Two small servo motors in a robot's forearm each drive a toothed belt, and each needs a mount by which the belt is tensioned; at two per robot that makes 400 a year. The motor's 60 mm square flange has a 50 mm pilot, 3 mm high, and four 4.5 mm holes on a 70 mm circle, with its screws put in from behind. From the motor's axis, the casting has a flat face 97 mm long and 66 mm high with a 66 x 63 mm window for the motor, and M4 threads 38 mm to each side and 18 mm up and down; the belt runs within 16° of the face's length, needs about 2 mm of adjustment either way, pulls with 75 N at peak torque besides its tension, and starts 16.5 mm out from the face.

The motor has to slide along the casting and then stay put, so a flat plate with slots is enough. I cut it by laser from 4 mm mild steel, 91 x 62 mm, then drill and tap it, tumble it and zinc-plate it.

Four slots, 9 mm long and 4.5 wide, let M4 screws shift by 2.5 mm either way. The belt leans at most 16° from that direction, so nearly all of it becomes tension. At full travel the plate's end is 48 mm from the middle and still lies on the machined face.

The motor's screws come from behind, so their threads must be in the plate. Steel gives M4 more than five turns in 4 mm, where aluminium would want a thicker plate. The 50.4 mm hole clears the pilot. The plate is 1 mm lower than the window, so it bears only on the strips at its two ends, each 12.5 mm long, where the slots are.

CAD program (build123d, mm):

```python
"""Motor plate."""

import math
from typing import NamedTuple
from build123d import *

FLOOR = Location()
X, Y, Z = Vector(1, 0, 0), Vector(0, 1, 0), Vector(0, 0, 1)
OUT = Mode.SUBTRACT
PITCH = {3: 0.5, 4: 0.7, 5: 0.8, 6: 1.0, 8: 1.25, 10: 1.5, 12: 1.75, 14: 2.0, 16: 2.0, 22: 1.5, 36: 1.5}
TAP_DRILL = {3: 2.5, 4: 3.3, 5: 4.2, 6: 5.0, 8: 6.8, 10: 8.5, 12: 10.2, 14: 12.0, 16: 14.0, 22: 20.5, 36: 34.5}
CLEARANCE = {3: 3.4, 4: 4.5, 5: 5.5, 6: 6.6, 8: 9, 10: 11, 12: 13.5, 14: 15.5, 16: 18}
COUNTERBORE = {3: 6.5, 4: 8, 5: 10, 6: 11, 8: 15, 10: 18, 12: 20, 14: 24, 16: 26}
SUNK_HEAD = 2.24
DRILL_POINT = 0.3
LEAD_IN = 0.5
RING_LEAD_SLOPE = math.tan(math.radians(30))


def polar(r, angle):
    return r * math.cos(math.radians(angle)), r * math.sin(math.radians(angle))


def circle_of(pcd, count, first=0):
    return [polar(pcd / 2, first + 360 * k / count) for k in range(count)]


def grid(us, vs):
    return [(u, v) for v in vs for u in us]


def on_z(z, spots):
    return [Vector(u, v, z) for u, v in spots]


def along(at, way, x_dir=None):
    """The place of a round piece whose own Z points that way."""
    way = Vector(way)
    return Plane(at, x_dir or (Y if abs(way.X) > 0.99 else X - way * way.X), way).location


def point(frame, at):
    return (frame * Pos(at)).position


def heading(frame, way):
    return point(frame, way) - frame.position


class Cut(NamedTuple):
    """A machined feature, from its mouth along way: drill, tap, ream, sink, seat (flat floor), bore (a seat that fits), groove or face.
    A bore that an O-ring slides into has a long lead."""
    kind: str
    at: Vector
    way: Vector
    d: float
    depth: float
    cored: float = 0
    through: bool = False
    above: float = 0
    outline: object = None
    lead: float = 0

    def seen_from(self, place):
        back = place.inverse()
        return self._replace(at=point(back, self.at), way=heading(back, self.way))


def drilled(spots, way, d, depth, through=True, above=0):
    return [Cut("drill", Vector(p), way, d, depth, through=through, above=above) for p in spots]


def tapped(spots, way, m, depth, through=False, above=0):
    return [Cut("tap", Vector(p), way, m, depth, through=through, above=above) for p in spots]


def pilot_depth(cut):
    """How deep the full diameter of the drill goes under a tap or a reamer."""
    return cut.depth if cut.through else cut.depth + (3 * PITCH[cut.d] if cut.kind == "tap" else 0.6)


def cutter(cut):
    """The metal that a feature takes away."""
    r, deep, top = cut.d / 2, cut.depth, -cut.above
    if cut.kind == "face":
        return Solid.extrude(cut.outline, cut.way * deep)
    if cut.kind == "groove":
        return turned(rectangle(cut.cored / 2, r, top, deep), along(cut.at, cut.way))
    if cut.kind == "sink":
        edge = [(r, top), (r, 0), (1, r - 1), (0, r - 1)]
    elif cut.kind == "bore":
        mouth = r + (cut.lead * RING_LEAD_SLOPE or LEAD_IN)
        edge = [(mouth, top), (mouth, 0), (r, cut.lead or LEAD_IN), (r, deep), (0, deep)]
    elif cut.kind == "seat" or cut.through:
        edge = [(r, top), (r, deep), (0, deep)]
    elif cut.kind == "drill":
        edge = [(r, top), (r, deep), (0, deep + DRILL_POINT * cut.d)]
    else:
        small, end = TAP_DRILL[cut.d] if cut.kind == "tap" else cut.d - 0.2, pilot_depth(cut)
        edge = [(r, top), (r, deep), (small / 2, deep), (small / 2, end), (0, end + DRILL_POINT * small)]
    corners = [(a, 0, b) for a, b in dict.fromkeys([(0, top), *edge])]
    return along(cut.at, cut.way) * Solid.revolve(Face(Wire.make_polygon(corners)), 360, Axis.Z)


def machine(cuts, place=None):
    """Takes the features out of the part that is being built; place is where that part lies among them."""
    for kinds in (("face",), ("seat", "groove"), ("bore",), ("sink",), ("drill", "tap", "ream")):
        tools = [cutter(c.seen_from(place) if place else c) for c in cuts if c.kind in kinds]
        if tools:
            add(tools, mode=OUT)


class Screws(NamedTuple):
    """A set of screws: where their heads bear, the way they point, and how much they clamp before their thread grips."""
    m: int
    length: float
    spots: list
    way: Vector
    grip: float
    sunk: bool = False

    def at(self, depth):
        return [p + self.way * depth for p in self.spots]

    def clear(self, start=0, end=None, recess=0, above=0):
        """Clearance holes from start to end, with a counterbore of depth recess or a countersink."""
        holes = drilled(self.at(start), self.way, CLEARANCE[self.m], (self.grip if end is None else end) - start, above=recess + above)
        if recess:
            holes += [Cut("seat", p, self.way, COUNTERBORE[self.m], recess, above=above) for p in self.at(-recess)]
        if self.sunk and not start:
            holes += [Cut("sink", p, self.way, SUNK_HEAD * self.m, 0, above=above) for p in self.spots]
        return holes

    def taps(self, through=0, above=0):
        return tapped(self.at(self.grip), self.way, self.m, through or self.length - self.grip + 2 * PITCH[self.m], bool(through), above)

    def places(self, frame):
        return [frame * along(p, -self.way) for p in self.spots]

    def on_washers(self, thick, d, recess, end, above=0):
        """Clearance holes under washers of that thickness, each sunk in a seat of diameter d."""
        seats = [Cut("seat", p, self.way, d, recess, above=above) for p in self.at(thick - recess)]
        return drilled(self.at(thick), self.way, CLEARANCE[self.m], end, above=recess + above) + seats

    def washers(self, frame, thick):
        return [frame * along(p, -self.way) for p in self.at(thick)]


def outline(corners, plane=Plane.XY):
    """A flat face through corners (u, v) or (u, v, radius)."""
    flat = Face(Wire.make_polygon([c[:2] for c in corners]))
    for u, v, r in (c for c in corners if len(c) == 3):
        flat = flat.fillet_2d(r, [min(flat.vertices(), key=lambda p: math.hypot(p.X - u, p.Y - v))])
    return plane * (flat if flat.normal_at().Z > 0 else -flat)


def rectangle(u0, u1, v0, v1, r=0):
    return [(u, v, r) if r else (u, v) for u, v in ((u0, v0), (u1, v0), (u1, v1), (u0, v1))]


def turned(profile, place=FLOOR):
    """A body of revolution from its half section: (radius, height) or (radius, height, fillet)."""
    return place * Solid.revolve(outline(profile, Plane.XZ), 360, Axis.Z)


PLATE_SCREW_SPOTS = grid((-38, 38), (-18, 18))


class Flat(NamedTuple):
    """A piece of plate on plane: its corners, its thickness, the windows (u, v, diameter) or outlines cut with it, and what is machined after."""
    plane: Plane
    corners: list
    thick: float
    windows: list = ()
    cuts: list = ()


def flat_face(piece):
    """The laser's cut, on the plane z = 0."""
    holes = [Wire.make_circle(w[2] / 2, Plane((w[0], w[1], 0))) if isinstance(w, tuple) else outline(w).outer_wire() for w in piece.windows]
    return Face(outline(piece.corners).outer_wire(), holes)


def slot(u, v, long, wide, angle=0):
    """The outline of a slot, for a plate's windows."""
    c, s = math.cos(math.radians(angle)), math.sin(math.radians(angle))
    return [(u + a * c - b * s, v + a * s + b * c, wide / 2 - 0.05) for a, b in rectangle(-long / 2, long / 2, -wide / 2, wide / 2)]


class Servo(NamedTuple):
    name: str
    frame: float
    pilot: float
    pcd: float
    hole: float
    flange: float
    shaft: float
    reach: float
    key: float
    stator: float
    brake: float
    encoder: float
    grams: float

    @property
    def back(self):
        return self.stator + self.brake

    @property
    def spigot(self):
        return 5 if self.frame > 100 else 3

    @property
    def key_top(self):
        return self.shaft / 2 + KEY_PROUD[self.key]

    @property
    def end_tap(self):
        return tapped([(0, 0, self.reach)], -Z, 6 if self.key else 4, 14 if self.key else 10) if self.shaft > 8 else []

    @property
    def power_socket(self):
        return Vector(0.39 * self.frame, 0, -self.back - 0.6 * self.encoder)

    @property
    def signal_socket(self):
        return Vector(-0.39 * self.frame, 0, -self.back - 0.6 * self.encoder)


WRIST_SERVO = Servo("flat AC servo motor 60 frame 100 W 0.32 N m 220 V with 24 V brake and absolute encoder", 60, 50, 70, 4.5, 6, 8, 25, 2, 40, 22, 16, 800)
KEY_PROUD = {2: 0.8, 6: 2.5}
WRIST_MOTOR_SCREWS = Screws(4, 10, on_z(-WRIST_SERVO.flange, circle_of(WRIST_SERVO.pcd, 4, 45)), Z, WRIST_SERVO.flange)
MOTOR_PLATE = Flat(Plane.XY, rectangle(-45.5, 45.5, -31, 31, 8), 4, [(0, 0, WRIST_SERVO.pilot + 0.4), *(slot(u, v, 9, 4.5) for u, v in PLATE_SCREW_SPOTS)], WRIST_MOTOR_SCREWS.taps(through=4))
piece = MOTOR_PLATE

with BuildPart() as part:
    extrude(piece.plane * flat_face(piece), piece.thick, dir=piece.plane.z_dir)
    machine(piece.cuts)

result = part.part
```
